Inside an optical module, two barrels side by side must not move back when fibre plugs press on them with 5 N each. Design the piece that fills the space between their flanges and a fixed rib.

Datum is the midpoint between the barrel axes, which lie 3.125 to each side. The flanges are 4.0 across, and the necks behind them 2.9. From the flanges' rear faces to the rib is 0.5. A rubber gasket in front of the flanges gives way as they enter the seat, and then keeps them pressed back, so the piece needs no play in this gap. The rib has a slot 3.06 wide for each neck, open downward. The seat is 11.0 wide and reaches from 2.5 below the datum to 2.5 above it.

The piece is put on the necks from below, and its lower edge then serves to press barrels and piece together into the seat. The gap sets the fibre's position, so thickness matters. 50,000 modules a year, one in each.

Thickness sets the fibre's position, and rolled strip holds it without further work. So this is a stainless steel blank, 0.5 thick, stamped in one stroke and tumbled.

It is a fork, 10.76 wide and 4.0 high, with 0.12 of play at each end of the seat. Two slots, 3.0 wide, open upward and end in a half round on the barrel axes. The rib's slots open downward, so between them the two enclose each neck. Each flange overlaps its slot's edge by 0.5.

A foot 1.0 high runs under both slots and takes the push of assembly. The outer prongs are 0.75 wide, still wider than the strip is thick, which keeps the punches sound. Corners are rounded by 0.3 so that the fork enters the seat easily.

CAD program (CadQuery, mm):

```python
"""Retainer."""

import cadquery as cq

PORT = 6.25 / 2
AXIS = 6.2
BARREL = 2.9
SEAT_HALF = 5.5
SEAT_FLOOR = 3.7
RETAINER_HALF, RETAINER_H, RETAINER_T, RETAINER_R = SEAT_HALF - 0.12, 4, 0.5, 0.3

slots = (
    cq.Workplane("XY")
    .pushPoints([(-PORT, 1), (PORT, 1)])
    .slot2D(2 + BARREL + 0.1, BARREL + 0.1, 90)
    .extrude(RETAINER_T)
)

retainer = (
    cq.Workplane("XY", origin=(0, SEAT_FLOOR - AXIS, 0))
    .box(2 * RETAINER_HALF, RETAINER_H, RETAINER_T, centered=(True, False, False))
    .cut(slots)
    .edges("|Z")
    .edges("<Y or >Y")
    .fillet(RETAINER_R)
)

result = retainer
```
